A ball launcher's steel housing is open on its left, and this cover closes it. Club staff take it off to reach the mechanism. Datum: middle of the cover's lower edge, y rearward, z up.
- The opening is 290 wide and 360 high, between two flat returns that run from y ±145 to ±166.
- M4 nuts in the returns: y -154 at z 30 and 183; y 154 at z 118 and 223.
- M4 inserts in the moulded hopper floor: y 0 and ±103 at z 319. One in the moulded base: y 85, z 7. The mouldings vary in length by a millimetre or so.
- A 120 mm transport wheel turns on an axle at y 156, z 28, and stands in the cover's plane.
- It carries no load but knocks, and is used outdoors.
- 1,500 a year.

The returns and inserts lie in one plane, so the cover can be a flat sheet: 1 mm DC01, laser-cut and powder-coated, with no bend. It has to come off often, so it is held by screws alone, eight of them, all driven from outside.

I make it 328 mm wide. That laps each return by 19 mm and still ends 2 mm short of where the housing's corner begins to curve. It is 360 high, like the opening, with R3 corners.

All eight holes are level slots, 6.5 x 4.5 mm. They take up the scatter of the mouldings, so the cover goes back on without forcing. At the lower rear I cut an arch of 64.5 mm radius about the axle, which leaves 4.5 mm round the tyre. Cut plain, the arch would meet the lower edge and the rear edge in square corners. Staff handle this sheet often, so I round both to R3 like the others.

The model, in FreeCAD:

```python
"""Side wall. The way to the wheels and the leads.

z = 0 is the ground, 32 below the wall's lower edge; the wall's inner face is at x = -135.
"""

from math import cos, radians, sin

import FreeCAD as App
import Part
from FreeCAD import Vector

WIDTH, HEIGHT = 270, 360
SHELL_T = 1
SHELL_Z = 32
TOP_Z = SHELL_Z + HEIGHT
UPPER_ROW_Z, LOWER_ROW_Z = TOP_Z - 41, SHELL_Z + 7
SIDE_SCREW_PITCH, ARCH_SCREW_Y = 103, 85
SIDE_WALL_Y = 164
CORNER_R = 3
SIDE_WALL_HOLES = [(-154, 62), (-154, 215), (154, 150), (154, 255)]
SHELL_SLOT_L = 6.5
CLEAR_M4 = 4.5
WHEEL_D = 120
AXLE_Y = 156
AXLE_Z = WHEEL_D / 2
ARCH_R = 64.5

LOWER_ROW = [(ARCH_SCREW_Y, LOWER_ROW_Z)]
UPPER_ROW = [(y, UPPER_ROW_Z) for y in (-SIDE_SCREW_PITCH, 0, SIDE_SCREW_PITCH)]


def polar(r, angle, centre=(0, 0)):
    """The point on the wall's inner face, with y and z as its axes."""
    return Vector(-WIDTH / 2, centre[0] + r * cos(radians(angle)), centre[1] + r * sin(radians(angle)))


def plate(*arcs):
    """A plate of the wall's thickness inside arcs (y, z, r, start, end) joined by straight lines."""
    edges = []
    for (y, z, r, start, end), (y1, z1, r1, start1, _) in zip(arcs, arcs[1:] + arcs[:1]):
        points = [polar(r, angle, (y, z)) for angle in (start, (start + end) / 2, end)]
        edges.append(Part.Arc(*points).toShape())
        edges.append(Part.LineSegment(points[-1], polar(r1, start1, (y1, z1))).toShape())
    return Part.Face(Part.Wire(edges)).extrude(Vector(-SHELL_T, 0, 0))


def slot(y, z):
    r = CLEAR_M4 / 2
    reach = SHELL_SLOT_L / 2 - r
    return plate((y + reach, z, r, -90, 90), (y - reach, z, r, 90, 270))


def screw_slots():
    """Level slots under the screws' heads take up the mouldings' scatter in length."""
    return [slot(y, z) for y, z in LOWER_ROW + UPPER_ROW]


side_y = SIDE_WALL_Y - CORNER_R
wall = plate(
    (-side_y, SHELL_Z + CORNER_R, CORNER_R, 180, 270),
    # the arch's ends on the lower and the rear edge, rounded for the hands
    (AXLE_Y - ARCH_R - CORNER_R, SHELL_Z + CORNER_R, CORNER_R, 270, 360),
    (AXLE_Y, AXLE_Z, ARCH_R, 180, 90),
    (side_y, AXLE_Z + ARCH_R + CORNER_R, CORNER_R, 270, 360),
    (side_y, TOP_Z - CORNER_R, CORNER_R, 0, 90),
    (-side_y, TOP_Z - CORNER_R, CORNER_R, 90, 180),
)

result = wall.cut([slot(y, z) for y, z in SIDE_WALL_HOLES] + screw_slots())
Part.show(result)
```
